In a crimper's ratchet, a rod slides through a folded housing, 6.2 mm square inside, and a pawl keeps it from being drawn out. Measure along the rod from the outer face of its end block. The block is 12 mm long; its hinge eye lies 5 mm outside that face and 9.5 mm below the rod's axis, and pulls with 1.9 kN, 16° across the axis.

With the tool nearly shut, the pawl's 3.6 mm wide tip leans at 45° and rests 56 mm along, 6.5 mm above the axis. It must hold from 7.7 mm before this position, in steps of about 1 mm, and let go 4.4 mm after it. At full opening, 15.5 mm before it, the housing's closed part covers the rod up to 45 mm. Behind that part the walls draw in, from 2.7 mm above the axis, to 4 mm apart. A pin crosses with its underside 7.9 mm above the axis. The rod must not turn, and its length must be adjustable. 8,000 a year.

The rod needs hard teeth and a tough thread. I mill it from toughened 42CrMo4 flat bar and induction-harden only the teeth, to 54 HRC.

At the block's inner face the pull, 1,870 N of it along the rod, passes 4.6 mm off the axis, so an M6 × 0.75 thread sees 1,870 × 4.6 / 12.9 mm³ plus 90 MPa of tension, or 760 MPa, against a yield of about 900. The fine pitch keeps the core thick and gives 0.75 mm of adjustment a turn. The thread is 23.5 mm long, which leaves spare length beyond the block.

Behind it the rod is a flat bar, 6 mm wide, with 0.1 mm at each side in the housing, so it cannot turn. A 3.6 mm ridge begins 51.7 mm along, clear of the housing's closed part, and rises to 7 mm, under the crossing pin. It has 12 teeth at 1.1 mm pitch, 0.5 mm deep, with 45° flanks square to the leaning pawl.

The part in CadQuery (millimetres):

```python
"""Rack rod. Along x from the threaded end, which stands 2.5 mm out of the end block's outer face. Its flat back runs on the housing's floor, close to both walls, and keeps it from turning."""

import math
import cadquery as cq

PLAY = 0.1
BLOCK_ANCHOR, HOUSING_ANCHOR = (71, 15.2), (132.7, 21.5)
HOUSING_EYE = (45, 9.5)
BLOCK_EYE = (-5, -9.5)
ROD_D = 6
ROD_CHAMFER = 0.6
ROD_PROUD = 2.5
ROUND_L = 25
BAR_TOP, BAR_R, RIDGE_W, RIDGE_FOOT_R = 2.7, 0.5, 3.6, 1  # behind its thread the rod is a flat bar, with the teeth on a ridge
TEETH, TOOTH_PITCH, TOOTH_DEPTH, CREST_Y = 12, 1.1, 0.5, 7  # flanks at 45 degrees
TEETH_TO_GO = 4
PAWL_PIN = (34, 10.5)
PAWL_POSE = math.radians(45)
NIB_W = 1.6

RED_ANCHOR = cq.Vector(BLOCK_ANCHOR[0], -BLOCK_ANCHOR[1])
SPAN, EYE_OFFSET = cq.Vector(*HOUSING_ANCHOR) - RED_ANCHOR, HOUSING_EYE[1] - BLOCK_EYE[1]
ROD_X = HOUSING_EYE[0] - math.sqrt(SPAN.Length**2 - EYE_OFFSET**2) - BLOCK_EYE[0] - ROD_PROUD  # its threaded end, from the housing's mouth
PAWL_L = (PAWL_PIN[1] - CREST_Y + TOOTH_DEPTH) * math.sqrt(2) - NIB_W / 2  # too long to pass upright over the teeth
NIB_X = PAWL_L * math.sin(PAWL_POSE) - NIB_W / 2 * math.cos(PAWL_POSE)
RIDGE_X = PAWL_PIN[0] + NIB_X - TEETH_TO_GO * TOOTH_PITCH - ROD_X
ROD_L = RIDGE_X + TEETH * TOOTH_PITCH

r = ROD_D / 2
bar = (
    cq.Workplane("XY", origin=(ROUND_L, -r, 0))
    .box(ROD_L - ROUND_L, BAR_TOP + r, ROD_D, centered=(False, False, True))
    .edges("|X and <Y")
    .fillet(BAR_R)
)
ridge = cq.Workplane("XY", origin=(RIDGE_X, BAR_TOP, 0)).box(
    ROD_L - RIDGE_X, CREST_Y - BAR_TOP, RIDGE_W, centered=(False, False, True)
)
foot = cq.selectors.BoxSelector(
    (RIDGE_X - PLAY, BAR_TOP - PLAY, -r), (ROD_L - PLAY, BAR_TOP + PLAY, r)
)
gaps = (
    cq.Workplane("XY")
    .pushPoints([(RIDGE_X + k * TOOTH_PITCH, CREST_Y) for k in range(TEETH + 1)])
    .polygon(4, 2 * TOOTH_DEPTH)
    .extrude(r, both=True)
)
shank = cq.Workplane("YZ").circle(r).extrude(ROUND_L).faces("<X").edges().chamfer(ROD_CHAMFER)

rod = bar.union(ridge).edges(foot).fillet(RIDGE_FOOT_R).cut(gaps).union(shank)

result = rod
```
